Inside a rack switch, 65 A at 54 V DC must pass from an upright power board to a level switch board, and 16,000 of these links are needed a year. Take as datum the line where the two contact planes meet, one level and facing up, the other upright and facing the switch board: each plane has an M4 thread 12 mm from that line, in a contact face 13 mm wide, and as the two boards are fixed to the case separately the threads may be off by 1 mm or so. A link of the other pole runs parallel, 30 mm away from centre to centre, and the air around is at up to 55 °C. On the plus links, half of them, the blade of a bolt-down fuse lies on the power board's terminal, and its face, 12 mm high, is the upright contact plane. The fuse's body begins 8.5 mm from the thread, on the side away from the other pole, and stands 2.5 mm proud of the blade.

Two faces at right angles, each with a screw 12 mm from the corner, call for a plain angle. I make it of copper strip, 16 x 2 mm, pierced and bent in a progressive die and then tinned, so that the contact faces don't oxidise. The inside radius is 2 mm, one thickness.

Both legs are 20 mm long from the outer corner, and 16 mm covers the 13 mm contacts. On the plus links it leaves 0.5 mm to the fuse's body, just what the slot lets the bar move that way, so the strip can't be wider. The other pole stays 14 mm away.

The holes are slots, 7.5 x 5 mm, along the legs. An M4 screw can move 1.75 mm each way along them and 0.5 mm across, which takes up the boards' position without straining their terminals. The slot is also the weakest section: 11 x 2 = 22 mm², or 3.0 A/mm² at 65 A. Over some 40 mm of bar the loss is about 0.1 W, so it needs no cooling.

CAD program (OpenSCAD, mm):

```openscad
// Busbar. y = 0 and z = 0 are the faces that lie on the terminals.

$fn = 96;

BUSBAR_W = 16;
BUSBAR_T = 2;
BUSBAR_REACH = 12;
BUSBAR_SLOT = [7.5, 5];

t = BUSBAR_T;
leg = BUSBAR_REACH + BUSBAR_W / 2;
eps = 0.01;

// Points of the bend at radius r, from angle a0 to a1
function bend(r, a0, a1) = let (n = $fn / 4) [
    for (i = [0 : n])
        let (a = a0 + (a1 - a0) * i / n)
        [-2 * t + r * cos(a), 2 * t + r * sin(a)]
];

// Sheet bent at an inside radius of one thickness.
module bar() {
    rotate([90, 0, 90])
        linear_extrude(BUSBAR_W, center = true)
            polygon(concat(
                [[-leg, 0]],
                bend(2 * t, -90, 0),
                [[0, leg], [-t, leg]],
                bend(t, 0, -90),
                [[-leg, t]]
            ));
}

// Slot along y, through a sheet that lies on z = 0
module slot(size) {
    translate([0, 0, -eps])
        linear_extrude(t + 2 * eps)
            hull()
                for (s = [-1, 1])
                    translate([0, s * (size[0] - size[1]) / 2])
                        circle(d = size[1]);
}

difference() {
    bar();

    // Terminal slots, each running along its leg
    translate([0, -BUSBAR_REACH, 0])
        slot(BUSBAR_SLOT);
    translate([0, 0, BUSBAR_REACH])
        rotate([90, 0, 0])
            slot(BUSBAR_SLOT);
}
```
